This is the tip of a drone's cleaning lance. It turns 15 L/min of water at 200 bar into a flat fan.

- Water arrives through a 5 mm bore in a flat seat, sealed by an O-ring in a 10 mm groove.
- Two lugs on the seat, 13.1 mm apart and 2 mm high, must set the fan's direction.
- A cap nut holds the part down. Its shoulder is 3 mm ahead of the seat, and its 13.5 mm opening ends 9 mm ahead. Inside, behind the shoulder, there is 17 mm of room.
- With the nut off, it lifts out by hand.
- Fine grit in the water wears it; spares are wanted.
- 100 a year, plus spares.

At 200 bar water leaves at 200 m/s, so 0.25 L/s needs 1.25 mm² of jet. A 1.6 mm blind hole, opened by a 1 mm slot sawn across it, gives 1.49 mm². With the usual contraction that comes out right; the flow is to be tested. The slot's two lips squeeze the jet flat.

Behind it a 5 mm bore matches the seat. The 13 mm body ends 8 mm ahead, so the nut's rim shields the face by 1 mm.

A 16 mm flange, 3 mm thick, fills the space under the nut. Two flats, 13 mm across, fit between the lugs and fix the fan. Water pushes with 20 MPa × 78.5 mm² = 1.6 kN, about 40 MPa on what is left of the flange.

It is turned and drilled in 420 stainless, milled and slotted while soft, then hardened against grit.

The model, in CadQuery:

```python
"""Nozzle. The slot opens the blind hole's point, whose two lips squeeze the jet to a fan: 15 L/min at 200 bar.

z = 0 is the outlet face; the seat lies at z = -8, and the water runs toward +z."""

import cadquery as cq

WATER_BORE = 5
NOZZLE_D, NOZZLE_L, NOZZLE_FLANGE, FAN_SLOT = 13, 8, (16, 3), (1, 1.5)
ORIFICE, ORIFICE_END = 1.6, 1.4  # a blind hole whose full diameter ends this far behind the face; its point runs on
BOTH = (1, -1)


def half_section(*corners):
    """The section of a turned piece; a corner is (diameter, z)."""
    return cq.Workplane("XZ").polyline([(d / 2, z) for d, z in corners]).close()


def spanner_flats(across, z, length):
    return (
        cq.Workplane("XY", origin=(0, 0, z))
        .pushPoints([(side * across, 0) for side in BOTH])
        .box(across, 2 * across, length, centered=(True, True, False))
    )


(flange_d, flange_t), throat, cone = NOZZLE_FLANGE, -NOZZLE_L / 2, 0.3  # a drill's point is 0.3 of its diameter long
edge = 0.3  # chamfer

nozzle = half_section(
    (WATER_BORE, -NOZZLE_L),
    (flange_d - 2 * edge, -NOZZLE_L),
    (flange_d, edge - NOZZLE_L),
    (flange_d, flange_t - NOZZLE_L),
    (NOZZLE_D, flange_t - NOZZLE_L),
    (NOZZLE_D, -edge),
    (NOZZLE_D - 2 * edge, 0),
    (0, 0),
    (0, cone * ORIFICE - ORIFICE_END),
    (ORIFICE, -ORIFICE_END),
    (ORIFICE, throat + cone * (WATER_BORE - ORIFICE)),
    (WATER_BORE, throat),
).revolve(360, (0, 0, 0), (0, 1, 0))

slot_width, slot_depth = FAN_SLOT
nozzle = nozzle.cut(
    cq.Workplane("XY").rect(2 * NOZZLE_D, slot_width).extrude(-slot_depth)
)
nozzle = nozzle.cut(spanner_flats(NOZZLE_D, -NOZZLE_L, flange_t))

result = nozzle
```
